Halfway through a transformer's outer winding, a cooling duct 10 mm deep at front and rear narrows to nothing round each corner, and a spacer must hold it open there against the pull of the wire. The duct's inner wall follows a rectangle of 171 x 266 mm and its outer wall one of 171 x 286 mm, both with 44 mm corners, and the coil is 356 mm high. Two layers of soft aluminium wire, 9 x 4.25 mm at a pitch of 9.4 mm, bend round outside it and can each pull with 1.1 kN before they yield; the winding may reach 165 °C, and four corners a coil make 3,600 a year.

A straight-sided stick would touch these two curved walls only along lines and press into the wire's wrapping. This one has the walls' own curves, both of 44 mm radius, and fills the gap halfway round the corner. It is 9 mm wide and tapers from 7.2 to 5.8 mm across that width.

The section is the same all the way up, so it is pultruded in glass polyester and sawn to the coil's 356 mm. The curve needs a die of its own, which is the price of a proper fit. One die does for all four corners, since a stick turned end for end becomes the opposite hand.

If a turn made its whole right-angle bend over the stick, it would press with 1.4 x 1.1 = 1.5 kN on 9 x 9.4 mm. Two layers make that about 37 MPa, which the glass polyester can bear.

The model, in OpenSCAD:

```openscad
// Taper stick. Holds the duct within the outer (primary) winding open at a corner, where it runs out.
// The origin lies on the coil's axis, at its foot.

$fn = 360;

LEG_W = 85;
STACK = 138;
WINDING_H = 332;
COLLAR_H = 12;
COIL_H = WINDING_H + 2 * COLLAR_H;
DUCT = 10;
TUBE_T = 2;
BARRIER_T = 1;
WEDGE_T = 3;
TUBE_PLAY = 2;
TUBE_CORNER = 3;
SECONDARY_BUILD = 18;
PRIMARY_BUILD = 20;
TUBE_IN = [LEG_W / 2 + TUBE_PLAY, STACK / 2 + WEDGE_T];
COIL_FLAT = TUBE_IN[0] - TUBE_CORNER;
TUBE_OUT = TUBE_IN + [TUBE_T, TUBE_T];
SECONDARY_IN = TUBE_OUT + [0, DUCT];
SECONDARY_OUT = SECONDARY_IN + [SECONDARY_BUILD, SECONDARY_BUILD + DUCT];
BARRIER_IN = SECONDARY_OUT + [DUCT, DUCT];
PRIMARY_IN = BARRIER_IN + [BARRIER_T, BARRIER_T];
PRIMARY_OUT = PRIMARY_IN + [PRIMARY_BUILD, PRIMARY_BUILD + DUCT];
STICK_W = 9;
CORNER_TURN = 45;

// Plan of the area within a contour of the coil.
module contour(half) {
    radius = half[0] - COIL_FLAT;
    offset(r = radius)
        square([2 * (half[0] - radius), 2 * (half[1] - radius)], center = true);
}

// Plan of the room between two contours of the coil.
module coil_ring(inner, outer) {
    difference() {
        contour(outer);
        contour(inner);
    }
}

// The contours inside and outside the ducts that lie halfway through a winding's build.
function end_ducts(inner, outer) =
    let (a = (inner[0] + outer[0]) / 2, b = (inner[1] + outer[1] - DUCT) / 2)
    [[a, b], [a, b + DUCT]];

// Section of a stick that fills the duct between two contours at their rear right corner.
module corner_section(inner, outer) {
    radius = inner[0] - COIL_FLAT;
    intersection() {
        coil_ring(inner, outer);
        translate([COIL_FLAT, inner[1] - radius])
            rotate(-CORNER_TURN)
                translate([0, radius + DUCT / 2])
                    square([STICK_W, 2 * DUCT], center = true);
    }
}

ducts = end_ducts(PRIMARY_IN, PRIMARY_OUT);
height = COIL_H;

linear_extrude(height = height)
    corner_section(ducts[0], ducts[1]);
```
